The outer side of a cart's drive wheel needs closing. The same piece carries the outer bearing and keeps the tyre from creeping off. 400 are needed yearly.

Take the hub shell's open face as zero, positive outward. The shell's bore is 110.1, and it has six M4 threads on a 120 circle. The solid tyre sits on a 136 diameter and ends at zero. The bearing is a 6002 (15 x 32 x 9), from 0 to 9, with its outer ring turning under the load; the fixed axle ends at 8.5.

Inside the shell, the magnet ring ends at -7. The windings reach -4 and are about 95 across. The cart's side is at 14.5, and nothing may stand out past it.

The bearing passes on about 500 N from the wheel. Floors are mopped, so keep water out of the motor.

Bearing, shell and tyre share one axis, so this is a turned part, in 6061-T6. The bearing seat and the centring spigot both face inward and can be cut in one clamping.

The spigot is 110.04, 0.06 smaller than the shell's bore, and 5 long, which ends it 2 mm before the magnets. Its 100 bore clears the windings. A groove to 107.7 leaves 1.2 for a 1.5 O-ring, so the ring is squeezed by 0.3.

The seat is 31.975, 0.025 tight, because an outer ring that turns under load would creep in a loose one. The nose is closed over the axle's end, so no outer seal is needed. It ends at 14, 0.5 inside the cart's side.

The flange is 142 across and 4 thick, and laps the tyre by 3 all round. Toward the bearing the wall grows to 6. Six 4.5 holes take the screws.

The part in CadQuery (millimetres):

```python
"""Hub cover. z runs outward from the middle of the tyre; the shell's open face, the brief's zero, lies at z = 23."""

import cadquery as cq

CLEAR = {3: 3.4, 4: 4.5, 5: 5.5, 6: 6.6, 8: 9}  # ISO 273 clearance holes
LEAD_IN = 0.5
TYRE_WIDTH = 46
LIP_D = 142
MOUTH = TYRE_WIDTH / 2
BOSS_D = 48
OUTER_BEARING = (15, 20.4, 32, 9)
SEAT_GRIP = 0.025
BOND = 0.1  # play on the diameter for retaining compound
ROTOR_D = 110
SPIGOT, SPIGOT_BORE, SPIGOT_PLAY = 5, 100, 0.06
GROOVE_D = 107.7
GROOVE_FROM = 19.5
GROOVE_WIDTH = 2
COVER_FACE, COVER_STEP, COVER_STEP_D, COVER_END, COVER_NOSE_D = 27, 29, 96, 36, 16
COVER_PCD = 120
COVER_SCREWS = 6
COVER_CLOCK = 6


def turned_section(points):
    """Half section of a round piece, as (diameter, z) corners."""
    return cq.Workplane("XZ").polyline([(d / 2, z) for d, z in points]).close()


SPIGOT_D = ROTOR_D + BOND - SPIGOT_PLAY
COVER_RIM = [(SPIGOT_D - 1, MOUTH - SPIGOT), (SPIGOT_D, MOUTH - SPIGOT + LEAD_IN), (SPIGOT_D, MOUTH), (LIP_D - 1, MOUTH), (LIP_D, MOUTH + LEAD_IN)]
COVER_OUTSIDE = [(COVER_NOSE_D - 2, COVER_END + 1), (COVER_NOSE_D, COVER_END), (BOSS_D - 8, COVER_END), (BOSS_D - 2, COVER_END - 3), (BOSS_D, COVER_STEP),
                 (COVER_STEP_D - 8, COVER_STEP), (COVER_STEP_D, COVER_FACE), (LIP_D - 3, COVER_FACE), (LIP_D, COVER_FACE - 1.5)]
COVER_INSIDE = [(SPIGOT_BORE, MOUTH - SPIGOT), (SPIGOT_BORE, MOUTH), (OUTER_BEARING[2] + 1, MOUTH), (OUTER_BEARING[2] - SEAT_GRIP, MOUTH + LEAD_IN),
                (OUTER_BEARING[2] - SEAT_GRIP, MOUTH + OUTER_BEARING[3]), (26, MOUTH + OUTER_BEARING[3]), (26, MOUTH + OUTER_BEARING[3] + 1)]

cover = turned_section(
    COVER_RIM + COVER_OUTSIDE[::-1] + [(0, COVER_OUTSIDE[0][1]), (0, COVER_INSIDE[-1][1])] + COVER_INSIDE[::-1]
).revolve(360, (0, 0, 0), (0, 1, 0))

groove_to = GROOVE_FROM + GROOVE_WIDTH
groove = turned_section(
    [(GROOVE_D, GROOVE_FROM), (ROTOR_D + 1, GROOVE_FROM), (ROTOR_D + 1, groove_to), (GROOVE_D, groove_to)]
).revolve(360, (0, 0, 0), (0, 1, 0))

screw_holes = (
    cq.Workplane("XY")
    .polarArray(COVER_PCD / 2, COVER_CLOCK, 360, COVER_SCREWS)
    .circle(CLEAR[4] / 2)
    .extrude(COVER_END)
)

result = cover.cut(groove).cut(screw_holes)
```
